- Seat for two linear rails on a welded table frame 1,700 mm long. Boring heads slide along them by hand.
- Datum: the rear rail's axis; x forwards, y from the middle of the length.
- Rails: axes at x 0 and 144, feet 55 mm wide. M6 screws 17.5 mm either side of each axis, every 200 mm from y -800 to 800. They reach 6 mm below the foot.
- The rails must be flat and parallel, though welding pulls the frame.
- Beneath: flat beam flanges 3 mm thick, x -20 to 34 and from x 144 forwards.
- A table top begins at x 174.
- Head lock: a rubber-faced disc, 76 mm across, presses down at x 70, anywhere along y, with up to 1,005 N.
- A feed that stalls at 8 bar lifts the front rail by an estimated 3,400 N over a length of 130 mm.
- Yearly number: 300.

Rails are only as straight as their seats, and welding would spoil seats cut beforehand. So the plate is welded to the frame first, and after stress relief both seats are milled and tapped in one set-up.

It is S235, 200 x 1,700 mm. The seats are 6.35 mm thick, and between them stands a land 7.94 mm thick and 88.5 mm wide. The rear rail lies against the land's edge, which sets it straight. The front rail has 0.5 mm of play there, so it can be set parallel to the rear one.

The land is also the track for the lock's disc. It bridges 110 mm between the beams: 1,005 x 36 x 74 / 110 = 24,300 N mm, or 30 N/mm² over the disc's width.

There are 36 M6 threads. If two of them take the whole 3,400 N of lift, each thread shears at about 1,700 / (π x 6 x 6 x 0.75) = 20 N/mm². The screws need 6 mm of full thread, and the tap's lead takes 3 mm more. Under three of the four rows a flange closes the plate's holes at 6.35 mm, which would leave only 3.35 mm of full thread. So these 27 holes are drilled 9 mm deep from the seat, the last 2.65 mm in the flanges, and tapped to match. The beams' designer is asked to allow for them there, and to leave the flanges undrilled until this set-up. Seats, threads and land stay uncoated.

CAD program (CadQuery, mm):

```python
"""Bed plate.

x 0 is its rear edge, 28 behind the rear rail's axis; z 0 is its underside.
BED_BACK, BED_FRONT and RAIL_X are counted from the middle of the frame's depth.
"""

import cadquery as cq

BED_T = 6.35
DECK_T = 7.94
TABLE_L = 1700
BED_BACK, BED_FRONT = -352, -152
BED_W = BED_FRONT - BED_BACK
RAIL_PLAY = 0.5  # the rear rail lies against the land; the front rail is set parallel to it
RAIL_X = (-324, -180)
RAIL_FOOT_W = 55
RAIL_PITCH = 200
RAIL_HOLES = [(x, y) for x in (-17.5, 17.5) for y in range(-800, 801, RAIL_PITCH)]
BED_HOLES = [(rail + x - BED_BACK, y) for rail in RAIL_X for x, y in RAIL_HOLES]  # M6, made after welding; over the beam flanges drilled 9 deep from the seat
TRACK_X = (RAIL_X[0] + RAIL_FOOT_W / 2 - BED_BACK, RAIL_X[1] - RAIL_FOOT_W / 2 - RAIL_PLAY - BED_BACK)

track = (
    cq.Workplane("XY")
    .box(TRACK_X[1] - TRACK_X[0], TABLE_L, DECK_T, centered=(False, True, False))
    .translate((TRACK_X[0], 0, 0))
)

bed = (
    cq.Workplane("XY")
    .box(BED_W, TABLE_L, BED_T, centered=(False, True, False))
    .pushPoints(BED_HOLES)
    .circle(6 / 2)
    .cutBlind(BED_T)
    .union(track)
)

result = bed
```
